A mains inlet with a flat flange has to sit firmly on the outside of a round steel housing, and something must fill the space between them. The wall is upright, with a 100 mm outside radius.

Take the inlet's centre as datum. Its flange is 50 mm wide and 24 mm high: a 29 mm wide middle that narrows to round ears of 5 mm radius. M3 screws pass through the ears, 20 mm to each side. The inlet's body, 27.1 × 19.6 mm with 2 mm corners, goes through the wall behind the flange.

Pushing in or pulling out the mains connector takes up to 50 N, and the flange must not rock or bend when its screws are tightened. Water running down the housing should find no open gap behind the flange. Nothing should show beyond the flange by more than 1 mm. One goes on each of 6,000 heaters a year.

If the flat flange lay on the bare wall, it would touch along one upright line and its ears would hang 2 mm clear at the screws. Tightening them would bend it. So I make a frame that is flat on one side and hollowed to a 100 mm radius on the other.

It is 1 mm thick at the middle, 3 mm at the screws and about 4.2 mm at the tips. The screws now clamp solid material, and the frame closes the gap all round against running water.

The outline is the flange's own, so nothing shows beyond it. The window is 27.5 × 20 mm, which leaves the inlet's body 0.2 mm on each side, and the screw holes are 3.4 mm.

Glass-filled nylon is stiff, insulates and keeps its thickness under the screws. The mould parts at the flat face, with 1° of draft on the outline and the window.

CAD program (OpenSCAD, mm):

```openscad
// Inlet saddle. Its flat face, which meets the flange, lies at z = 0 with the inlet's centre at the origin.
// z runs in toward the housing's wall, and y lies along the wall's upright.

$fn = 96;

BASE_R = 100;
CLEAR_D = 3.4;
INLET_W = 50;
INLET_H = 24;
INLET_CORE = 29;
INLET_SCREWS = 40;
INLET_CUT = [27.5, 20];
INLET_CUT_R = 2;
// thickness at the middle: of this frame, and of a second one inside the wall that gives the nuts a flat seat;
// here the second figure only sets how high the blank is before the hollow is cut
SADDLE_T = 1;
BACKING_T = 4.2;
SADDLE_DRAFT = 1;
EARS = [-INLET_SCREWS / 2, INLET_SCREWS / 2];

wall_r = BASE_R;
wall_z = SADDLE_T + BASE_R;
eps = 0.01;

// A round post with radius r at z = 0 that narrows upwards by the draft.
module post(r, draft, z0, z1) {
    translate([0, 0, z0])
        cylinder(h = z1 - z0, r1 = r - z0 * tan(draft), r2 = r - z1 * tan(draft));
}

// Posts in the corners of a rounded rectangle.
module corner_posts(size, r, draft, z0, z1) {
    for (x = [-1, 1], y = [-1, 1])
        translate([x * (size[0] / 2 - r), y * (size[1] / 2 - r), 0])
            post(r, draft, z0, z1);
}

// The inlet's flange, drafted from its outline at z = 0.
module inlet_flange(h) {
    hull() {
        corner_posts([INLET_CORE, INLET_H], 2, SADDLE_DRAFT, 0, h);
        for (x = EARS)
            translate([x, 0, 0])
                post((INLET_W - INLET_SCREWS) / 2, SADDLE_DRAFT, 0, h);
    }
}

difference() {
    inlet_flange(BACKING_T + 1);

    // the inlet's cutout widens upwards
    hull()
        corner_posts(INLET_CUT, INLET_CUT_R, -SADDLE_DRAFT, -eps, BACKING_T + 1 + eps);

    // the round wall
    translate([0, 0, wall_z])
        rotate([90, 0, 0])
            cylinder(h = INLET_W, r = wall_r, center = true, $fn = 720);

    // screw holes
    for (x = EARS)
        translate([x, 0, -eps])
            cylinder(h = BACKING_T + 1 + 2 * eps, d = CLEAR_D);
}
```
